A racing quadcopter's rear arm needs a tie above it on each side, from the deck out to the arm. The same tie shelters a speed controller from knocks.

Positions in mm from the aircraft's centre; x sideways, y aft:
- It rests on two spacers, 4 across, at (16.5, 15) and (51.5, 45), under M2.5 button screws.
- Controller: 24 × 12, centred at (35.5, 39.5), turned 38° from x. Its top is 3.3 below the tie, and it needs cooling air from the propeller above.
- Bare solder pads on the deck lie below, close to its inner edge.
- A tail post, hexagonal and 5 across flats, stands at (15, 36). Keep 1 mm clear of it.
- Load along the line of the spacers: 34 N, either way.

Each aircraft has one on the left and one on the right: 4,000 a year.

Two needs pull against each other here: cover for the controller, and air to it. A slotted flat plate gives both. Because solder pads lie below, it should insulate, so I use glass-cloth phenolic laminate, 1.5 mm thick and routed.

Four slots of 13 × 3 mm lie at 36°, nearly along the controller and along the pull, so they cut little of the section that carries load. The weakest section is at the inner screw, where the plate is about 9 mm wide. Less the hole, that leaves about 6.5 × 1.5 = 10 mm², and 34 N makes 3.5 MPa.

The two screw holes are 2.7 mm. The inner edge runs past the tail post with more than 1 mm to spare. All corners are rounded.

Nothing is countersunk or stepped, so the plate can be turned over. One pattern serves left and right.

The model, in CadQuery:

```python
"""Rear brace."""

import cadquery as cq

M25_CLEAR = 2.7
PLATE_T = 1.5
REAR_INNER, REAR_OUTER = (16.5, 15), (51.5, 45)
REAR_BRACE = [(11.5, 14, 3), (17, 10, 3), (36.5, 23.5, 2), (37.5, 27.5, 2), (56.5, 42, 3), (49, 57, 4), (21.5, 39.5, 4)]
REAR_SLOTS, REAR_SLOT_ANGLE = [(28, 28), (41, 37.5), (29, 37), (42, 46.5)], 36
SLOT_L, SLOT_W = 13, 3


plate = cq.Workplane("XY").polyline([c[:2] for c in REAR_BRACE]).close().extrude(PLATE_T)
for x, y, r in REAR_BRACE:
    plate = plate.edges("|Z").edges(cq.selectors.NearestToPointSelector((x, y, PLATE_T / 2))).fillet(r)

slots = cq.Workplane("XY").pushPoints(REAR_SLOTS).slot2D(SLOT_L, SLOT_W, REAR_SLOT_ANGLE).extrude(PLATE_T)
holes = cq.Workplane("XY").pushPoints([REAR_INNER, REAR_OUTER]).circle(M25_CLEAR / 2).extrude(PLATE_T)

result = plate.cut(slots).cut(holes)
```
